Chips and coolant fly at the front of a tool changer's carrier and its indexing motor, and this guard, 500 a year, has to stop them while it swings along with the carrier. Taking the drum's axis and the top of the drum's door as datum, two stays 30 mm wide end in upright faces 127 mm ahead of the axis, with M8 screws 158 mm up, one 39 mm toward the spindle and the other 123 mm away from it; the motor, 104 mm in diameter, stands 98 mm behind the axis and 169 mm away from the spindle, and the carrier's top lies 316 mm up, its round base reaching 80 mm from the axis. The door turns right below, its hub rising 16 mm within a radius of 110 mm and 41 mm within 75 mm, and on the side away from the spindle the guard may reach 399 mm from the axis.

A front panel alone would leave the sides open and shake on two screws, so I fold one 3 mm sheet of S235 three times. The folds cover the front part of the spindle side, widen the shelter on the far side, which stays open behind the wing, and stiffen the panel; laser and press brake make it without special tools, and it is powder coated.

The panel is 349 mm wide and 317 mm high. It begins 5 mm above the turning door and ends 6 mm above the carrier. Toward the spindle a side 97 mm deep turns back beside the carrier, and a 50 mm roof is folded back along the top. On the far side a 64 mm wing, bent back by 28°, widens the shelter beside the motor and ends 322 mm from the axis, within the 399 mm allowed.

The spindle-side flange crosses the door's hub, so its lower edge is cut away by 16 mm and passes 5 mm above the hub's flange.

About 0.17 m² of sheet weighs 0.17 × 0.003 × 7,850 = 4 kg, which two M8 screws through 9 mm holes hold on the stays.

CAD program (FreeCAD, mm):

```python
"""Guard. Folded sheet; its outer face is x = 0, 130 ahead of the drum's axis, and x runs back.

The axis stands at y = 23, with y away from the spindle, and the top of the door is z = 150.
"""

from math import atan2, copysign, cos, degrees, radians, sin, tan

import FreeCAD as App
import Part
from FreeCAD import Vector


def polar(radius, angle, centre=(0, 0)):
    return (centre[0] + radius * cos(radians(angle)), centre[1] + radius * sin(radians(angle)))


def along(origin, angle, u, v):
    """The point u along a direction and v to its left."""
    return polar(v, angle + 90, polar(u, angle, origin))


def heading(a, b):
    return degrees(atan2(b[1] - a[1], b[0] - a[0]))


SHEET = 3  # the guard's thickness
GUARD_Y = (-61, 288)
GUARD_Z = (155, 472)
GUARD_SIDE, GUARD_ROOF, GUARD_WING, GUARD_WING_ANGLE, GUARD_NOTCH = 97, 50, 64, 62, 16
GUARD_WING_TOP = 425
GUARD_SCREW_Y, GUARD_SCREW_Z = (-16, 146), 308


def line(a, b):
    return Part.LineSegment(Vector(*a), Vector(*b)).toShape()


def strip(points, thickness, radius):
    """The section of a bent sheet along its middle line, with that inside radius."""
    turns = [(heading(b, c) - heading(a, b) + 180) % 360 - 180 for a, b, c in zip(points, points[1:], points[2:])]
    sides, ends = [], []
    for side in (1, -1):
        edges = []
        v = side * thickness / 2
        here = along(points[0], heading(*points[:2]), 0, v)
        ends.append(here)
        for a, b, turn in zip(points, points[1:], turns):
            back, way = (radius + thickness / 2) * tan(radians(abs(turn) / 2)), heading(a, b)
            start, end = along(b, way, -back, v), along(b, way + turn, back, v)
            offset = copysign(radius + thickness / 2, turn)
            centre = along(b, way, -back, offset)
            middle = along(centre, way + turn / 2, 0, v - offset)
            edges.append(line(here, start))
            edges.append(Part.Arc(Vector(*start), Vector(*middle), Vector(*end)).toShape())
            here = end
        ends.append(along(points[-1], heading(*points[-2:]), 0, v))
        edges.append(line(here, ends[-1]))
        sides.append(edges)
    left, right = sides
    return Part.Face(Part.Wire(left + [line(ends[1], ends[3])] + right[::-1] + [line(ends[2], ends[0])]))


def block(x, y, z):
    return Part.makeBox(x[1] - x[0], y[1] - y[0], z[1] - z[0], Vector(x[0], y[0], z[0]))


BEND = 2 * SHEET  # a square bend's outside radius
GUARD_RELIEF = SHEET  # the slit beside a bend; it leaves the top corner open
GUARD_SCREWS = [(y, GUARD_SCREW_Z) for y in GUARD_SCREW_Y]

(near, far), (low, high), half = GUARD_Y, GUARD_Z, SHEET / 2
plan = [(GUARD_SIDE, near + half), (half, near + half), (half, far), polar(GUARD_WING, GUARD_WING_ANGLE, (half, far))]
edge, corner = far - GUARD_RELIEF, BEND + GUARD_RELIEF

guard = strip(plan, SHEET, SHEET).translated(Vector(0, 0, low)).extrude(Vector(0, 0, high - low))
guard = guard.cut(block((-1, corner), (near - 1, near + corner), (high - corner, high)))
guard = guard.cut(block((-1, BEND), (near, far), (high - corner, high)))
guard = guard.cut(block((-1, GUARD_WING), (edge, far + GUARD_WING), (GUARD_WING_TOP, high)))
for y in ((near - 1, near + BEND), (edge, far + GUARD_WING)):  # the spindle-side flange clears the door's hub; the wing is cut level with it
    guard = guard.cut(block((-1, 2 * GUARD_SIDE), y, (low, low + GUARD_NOTCH)))

roof = strip([(half, high - 20), (half, high - half), (GUARD_ROOF, high - half)], SHEET, SHEET)
roof = roof.rotated(Vector(0, 0, 0), Vector(1, 0, 0), 90).translated(Vector(0, near + corner, 0))
roof = roof.extrude(Vector(0, edge - near - corner, 0))
guard = guard.fuse(roof).removeSplitter()
guard = guard.fuse(block((corner, GUARD_ROOF), (near + SHEET + 0.5, near + corner), (high - SHEET, high)))
guard = guard.removeSplitter()

for y, z in GUARD_SCREWS:
    guard = guard.cut(Part.makeCylinder(9 / 2, SHEET + 2, Vector(-1, y, z), Vector(1, 0, 0)))

result = guard
Part.show(result)
```
